- Shields the side of a carbon-wrapped gas cylinder from knocks, between the metal covers on its two ends.
- Datum: the cylinder's axis, at the middle of its length.
- Covers: 234 mm outside diameter, with rims 335 mm either side of the datum. One M4 stud on each points outward, 345 mm from the datum, both on one line; 8 mm long, flush inside.
- Between the covers, the cylinder is 222 mm in diameter; steel bands round it reach a radius of 114.3 mm and must not be touched.
- Other parts leave 30 degrees free on either side of the stud line.
- The cylinder grows about 3 mm in length when filled and takes the covers with it.
- Every gram counts, as it flies. Outdoors.
- Yearly need: 200.

The guard bridges the two covers and, unloaded, stands 6 mm off the cylinder. It is 0.8 mm 5052-H32 sheet, laser-cut flat and then rolled to a 117 mm inner radius, so that it lies snugly on the covers and clears the bands by 2.7 mm.

It is 710 mm long, which laps each cover by 20 mm, and spans 44 degrees, about 90 mm of arc. The curve gives the sheet its stiffness along the cylinder, so it is left whole.

One end has a round hole for its stud. The other has a slot 10 mm long, which lets a 4 mm stud move 3 mm either way from the middle. That just covers the cylinder's growth, so the nut there is only snug and the guard must be fitted with the stud centred.

Windows would save weight: two of 64 × 310 mm take out about 60% of the metal. They leave side strips some 13 mm wide and a 34 mm bridge in the middle.

But a guard like that does not shield the cylinder. A corner or a stone passes through a window to the carbon. The two strips have a second moment of area of only 29 mm⁴, so even with rigidly held ends, 670 mm apart, a push of 192 × 70,000 × 29 × 6 / 670³ = 8 N on the bridge brings it down onto the cylinder.

The whole sheet keeps corners and stones off the carbon. It has about 470 mm⁴ and weighs about 137 g, where one with windows weighs 51 g. With rigidly held ends, some 125 N will still press it onto the cylinder. A single stud holds each end more like a hinge, which brings this down toward 48 × 70,000 × 470 × 6 / 670³ = 31.5 N, so after any knock the carbon under it must be inspected.

The part in CadQuery (millimetres):

```python
"""Cylinder guard. It hangs on a flush stud in each cover, and slides on one of them."""

from math import cos, radians, sin
import cadquery as cq

SIDES = (1, -1)
CLEAR = {3: 3.4, 4: 4.5, 5: 5.5, 6: 6.6, 8: 9}
TANK_Y = (-640, 330)
COVER_D = 234
COVER_L = 150
COVER_T = 0.8
GUARD_SPAN = 44
GUARD_LAP = 20
GUARD_SLOT = 10  # a cylinder grows by 3 as it is filled


def polar(r, angle):
    return r * cos(radians(angle)), r * sin(radians(angle))


def across_x(x):
    """A workplane with y across and z up; it is extruded toward +x."""
    return cq.Workplane("YZ").workplane(offset=x)


TANK_L = TANK_Y[1] - TANK_Y[0]
GUARD_L = TANK_L - 2 * (COVER_L - GUARD_LAP)
GUARD_STUDS = [s * (GUARD_L - GUARD_LAP) / 2 for s in SIDES]


def guard_profile(span):
    """The bent sheet seen on edge."""
    inner, outer = COVER_D / 2, COVER_D / 2 + COVER_T
    return (
        cq.Workplane("XY")
        .moveTo(*polar(outer, -span / 2))
        .threePointArc(polar(outer, 0), polar(outer, span / 2))
        .lineTo(*polar(inner, span / 2))
        .threePointArc(polar(inner, 0), polar(inner, -span / 2))
        .close()
    )


span = GUARD_SPAN

part = guard_profile(span).extrude(GUARD_L / 2, both=True)  # whole: windows would bare the carbon and take the stiffness
part = part.cut(across_x(COVER_D / 2 - 2).center(0, GUARD_STUDS[0]).circle(CLEAR[4] / 2).extrude(3))
part = part.cut(across_x(COVER_D / 2 - 2).center(0, GUARD_STUDS[1]).slot2D(GUARD_SLOT, CLEAR[4], 90).extrude(3))

result = part
```
